Two idler sprockets guide the upper run of a cross chain on a wheel carrier, and this part holds both. Take x from the carrier's middle, y rearward from the vehicle's middle and z from the rails. It spans two steel side bars with inner faces at x ±297, which there span z 66.5 to 114. One idler's M12 axis is fixed at x 215, z 98. The other, at x 145, must be adjustable from z 145 down to 102. At full chain pull with the adjustment used up, the chain pushes the fixed one down with 2.0 kN and the other up with 2.2 kN. The chain's near side runs at y 384. Cylinders with faces at y 370 fill x 234 to 294, and their flanges overhang to y 378 above z 157 between x 226 and 302. Dusty, indoors; 150 a year.

Between the cylinders at y 370 and the chain at 384 there are 14 mm. An 8 mm plate at y 372 to 380 leaves 2 mm on one side and 4 on the other, so the part is a flat profile, laser-cut from S355.

The long part is 46 mm high, z 68 to 114, and is welded to both side bars over its full height. The two idler forces nearly cancel, leaving about 0.3 kN at the far end. At the foot of the riser, 410 mm away, that bends the beam with 123 N m: 123,000 / (8 x 46² / 6) = 44 MPa.

The slot is the weak spot, and it sets the beam's height: its lower end at z 95.5 leaves 27.5 mm of the beam below it. There, 442 mm from the far end, the moment is 133 N m: 133,000 / (8 x 27.5² / 6) = 132 MPa. The slender loop over the slot is no sure help, so it isn't counted. A lower edge at z 80 would do for the rest of the beam, but would leave only 15.5 mm under the slot, at 415 MPa, above the 355 MPa at which S355 yields. So the edge lies at z 68 over the whole length, which the side bars still cover.

The adjustable idler needs height, so a riser 44 mm wide goes up to z 160 there. It leaves 15.5 mm beside the 13 mm slot and 8.5 above it, and stands well inboard of the cylinder flanges. Its corners have 10 mm radii, which ease the stress at its foot. The fixed idler gets a plain 13 mm hole.

CAD program (OpenSCAD, mm):

```openscad
// Chain beam. One idler holds the cross chain's upper run level, the other is pushed down on it.
//
// Drawn flat: the sketch's y is the height above the rails, and the thickness runs forward from the face at the vehicle's y 380.

$fn = 96;

SIDE_BAR_X = 297;
CARRYING_IDLER = [215, 98];
TENSION_IDLER = [145, 142];
TENSION_SLOT = [102, 145];  // takes up two links of the cross chain
BEAM_T = 8;
BEAM_Z = [68, 114];  // leaves 27.5 under the slot
RISER = [44, 160];
CORNER_R = 10;
BOLT_D = 13;
eps = 0.01;

// The bar with its riser; the riser's top corners and its feet are rounded.
module outline() {
    x = TENSION_IDLER[0];
    wide = RISER[0];
    top = RISER[1];

    offset(r = -CORNER_R) offset(delta = CORNER_R) {
        translate([-SIDE_BAR_X, BEAM_Z[0]])
            square([2 * SIDE_BAR_X, BEAM_Z[1] - BEAM_Z[0]]);
        hull() {
            translate([x - wide / 2, BEAM_Z[0]])
                square([wide, BEAM_Z[1] - BEAM_Z[0]]);
            for (side = [-1, 1])
                translate([x + side * (wide / 2 - CORNER_R), top - CORNER_R])
                    circle(r = CORNER_R);
        }
    }
}

// The face that a bolt sweeps as it moves from start to end.
module slot(start, end, width) {
    hull()
        for (p = [start, end])
            translate(p) circle(d = width);
}

difference() {
    linear_extrude(BEAM_T) outline();
    translate([0, 0, -eps]) linear_extrude(BEAM_T + 2 * eps) {
        slot([TENSION_IDLER[0], TENSION_SLOT[0]], [TENSION_IDLER[0], TENSION_SLOT[1]], BOLT_D);
        translate(CARRYING_IDLER) circle(d = BOLT_D);
    }
}
```
